Small straps hold lamp bars and a steering-rod guide on the deck of a radio-controlled airboat. The deck is 1.6 mm ABS, too thin to hold their screws. I need something under it for the screws to bite in.

Each strap has two 2.2 mm tapping screws, 9.5 mm long, 13 mm apart. They pass 1.8 mm of strap and the deck before they reach your part, on the deck's underside. Someone may lift the bow by a lamp bar: allow 15 N straight up, shared by the two screws. The space below is closed for good after assembly and may get damp. There are six in a boat, so 36,000 a year.

The screws have 9.5 - 1.8 - 1.6 = 6.1 mm left below the deck. A 5 mm block lets them bite through most of its thickness, with the end of the tapered tip beyond it.

Plywood suits this: it bonds well, holds a thread-forming screw, and its crossed plies resist splitting near an end. It is sawn from strip to 24 x 14 mm and drilled with two 1.6 mm pilots at 13 mm. That leaves 5.5 mm from each hole's centre to the end.

The glue face is 336 mm², so 15 N presses it against the deck at under 0.05 MPa. Varnish keeps damp out of every face but the glued one. The block is symmetrical end to end, so only its bare face has to be watched when it is fitted.

The part in build123d (millimetres):

```python
"""Saddle backer."""

from build123d import *

SIDES = (-1, 1)  # toward the block's two ends
SADDLE_BACKER = (24, 14, 5)
SADDLE_PITCH = 13


def pierced(length, width, thick, holes, radius=0):
    with BuildPart() as plate:
        with BuildSketch() as flat:
            Rectangle(length, width)
            if radius:
                fillet(flat.vertices(), radius)
            for x, y, d in holes:
                with Locations((x, y)):
                    Circle(d / 2, mode=Mode.SUBTRACT)
        extrude(amount=thick)
    return plate.part


SADDLE_BACKER_HOLES = [(s * SADDLE_PITCH / 2, 0, 1.6) for s in SIDES]

result = pierced(*SADDLE_BACKER, SADDLE_BACKER_HOLES)
```
